Behind the grille of a small toy robot sits a frame that fills the gap to its rounded nose. The nose is a cylinder of 18.5 mm radius lying across the robot, in two halves that taper back 1 degree from the centre line. Zero is the grille's centre on the plane touching the nose tip, and the tip lies 1.4 mm higher. Each half has a 2.4 mm hole through its 1.4 mm wall, 8 mm from the centre line at tip height. The grille, 21.2 x 18.2 mm, seats on a flat 3 mm in front of zero; two 2.3 mm pegs, 2 mm long, enter there 5.5 mm above and below centre, and a central latch 5.6 mm across its barbs passes through to the nose. The hands leave a width of 37.6 mm. The frame carries only finger pressure, and a child must pull it off easily. Quantity: 100,000 yearly.

The grille's latch will hold this piece, so it needs only light pegs of its own. I make it a shallow ABS box, open toward the nose, with a 1.4 mm front and 1.2 mm sides. The hollow saves material, and one straight pull of the mould forms it. A straight back edge wouldn't fill the gap: the nose curves away from it by 1.5 mm at the top and 3 mm at the bottom. So the walls run back along the nose's curve and taper, and end 0.1 mm short of it, which leaves the seating to the pegs' shoulders.

It is 27.5 mm wide and 17.5 mm high, with cut corners and two round bumps that bring it to 29.6 mm, well inside the hands. That leaves a border of about 3 mm at each side of the grille. The bumps keep to that border, and run back to the nose like the walls. They rise 0.1 mm above the flat, and 12.2 mm from the centre they would reach 0.2 mm under the grille's edges, so that the grille would rest on them. At 12.6 mm they clear it by 0.2 mm.

Two pegs, 16 mm apart, push into the nose, one into each half, and are only 0.015 mm larger than their holes, so a thumb seats them and fingers take them out. Shoulders round the pegs stand out 0.1 mm to meet the nose, which tapers back toward its sides. In front, two 2.4 mm holes keep the grille square, and a 5.8 mm hole lets the latch through without touching.

The part in CadQuery (millimetres):

```python
"""Backing. A shallow box with cut corners, open toward the nose, whose tip touches z = 0; its walls follow the nose's curve."""

import math
import cadquery as cq

HOLE = 5
SNUG = 0.015
PLAY = 0.2
LEAD_IN = 0.3
DRAFT = 1  # each half of the nose tapers back by this, and the walls behind z = 0 widen by it toward the nose
BARB = 0.3
WALL = 1.4
NOSE_CENTRE = (12.4, 7.1)
NOSE_RADIUS = 18.5
NOSE_PEG_D, NOSE_PEG_PITCH, NOSE_PEG_LENGTH, NOSE_PEG_SHOULDER = 2.4, 16, 2, 0.1  # the shoulders stand out to meet the drafted nose
GRILLE_Z = 5.7  # height of the grille's centre, on the same scale as the 7.1 in NOSE_CENTRE
BACKING_SIZE, BACKING_DEPTH, BACKING_CORNER, BACKING_BEVEL, BACKING_WALL = (27.4, 17.4), 3, (2.8, 1.2), 0.6, 1.2
BACKING_REACH = 3.5  # walls and bumps start this far behind z = 0, and are trimmed to the nose
BUMP_AT, BUMP_D = (12.6, -4.2), 4.6  # clear of the grille's edges
GRILLE_PEG_D = 2.4
GRILLE_PEG_PITCH = 11
NOSE_Y = NOSE_CENTRE[1] - GRILLE_Z
WIDENING = BACKING_REACH * math.tan(math.radians(DRAFT))


def backing_sketch(z=0):
    (width, height), (across, down) = BACKING_SIZE, BACKING_CORNER
    half = [(width / 2 - across / 4, -height / 2), (width / 2, down - height / 2), (width / 2, height / 2 - down), (width / 2 - across, height / 2)]
    return cq.Workplane("XY", origin=(0, 0, z)).polyline([*half, *[(-x, y) for x, y in reversed(half)]]).close()


def nose_room():
    """The room of the nose, which lies along X and tapers both ways from x = 0, with a little play."""
    r, length = NOSE_RADIUS + PLAY / 2, BACKING_SIZE[0]
    end = r - length * math.tan(math.radians(DRAFT))
    return (
        cq.Workplane("XY", origin=(0, NOSE_Y, -NOSE_RADIUS))
        .polyline([(-length, 0), (-length, end), (0, r), (length, end), (length, 0)])
        .close()
        .revolve(360, (0, 0), (1, 0))
    )


front = backing_sketch().extrude(BACKING_DEPTH, taper=2).faces(">Z").edges().chamfer(BACKING_BEVEL)

# carries the walls back
back = backing_sketch(-BACKING_REACH).offset2D(WIDENING, "intersection").extrude(BACKING_REACH, taper=DRAFT)

bumps = (
    cq.Workplane("XY", origin=(0, 0, -BACKING_REACH))
    .pushPoints([BUMP_AT, (-BUMP_AT[0], BUMP_AT[1])])
    .circle(BUMP_D / 2)
    .extrude(BACKING_REACH + BACKING_DEPTH + 0.1, taper=2)
    .faces(">Z")
    .edges()
    .fillet(BACKING_BEVEL)
)

# the hollow, behind z = 0 and before it
hollow_back = (
    backing_sketch(-BACKING_REACH)
    .offset2D(WIDENING - BACKING_WALL, "intersection")
    .extrude(BACKING_REACH, taper=DRAFT)
)
hollow_front = backing_sketch().offset2D(-BACKING_WALL, "intersection").extrude(BACKING_DEPTH - WALL, taper=2)

# pegs into the nose
pegs = (
    cq.Workplane("XY", origin=(0, NOSE_Y, 0))
    .rarray(NOSE_PEG_PITCH, 1, 2, 1)
    .circle((NOSE_PEG_D + SNUG) / 2)
    .extrude(-NOSE_PEG_LENGTH)
    .faces("<Z")
    .edges()
    .chamfer(LEAD_IN)
)
shoulders = (
    cq.Workplane("XY", origin=(0, NOSE_Y, -NOSE_PEG_SHOULDER))
    .rarray(NOSE_PEG_PITCH, 1, 2, 1)
    .circle(NOSE_PEG_D / 2 + 0.5)
    .extrude(BACKING_DEPTH - WALL + NOSE_PEG_SHOULDER)
)

backing = (
    front.union(back)
    .union(bumps)
    .cut(hollow_back)
    .cut(hollow_front)
    .cut(nose_room())  # trims walls and bumps to the nose
    .union(shoulders)
    .union(pegs)
)

result = (
    backing.copyWorkplane(cq.Workplane("XY", origin=(0, 0, BACKING_DEPTH)))
    .pushPoints([(0, -GRILLE_PEG_PITCH / 2), (0, GRILLE_PEG_PITCH / 2)])
    .cskHole(GRILLE_PEG_D, GRILLE_PEG_D + 2 * 0.2, 90)
    .pushPoints([(0, 0)])
    .hole(HOLE + 2 * BARB + PLAY)
)
```
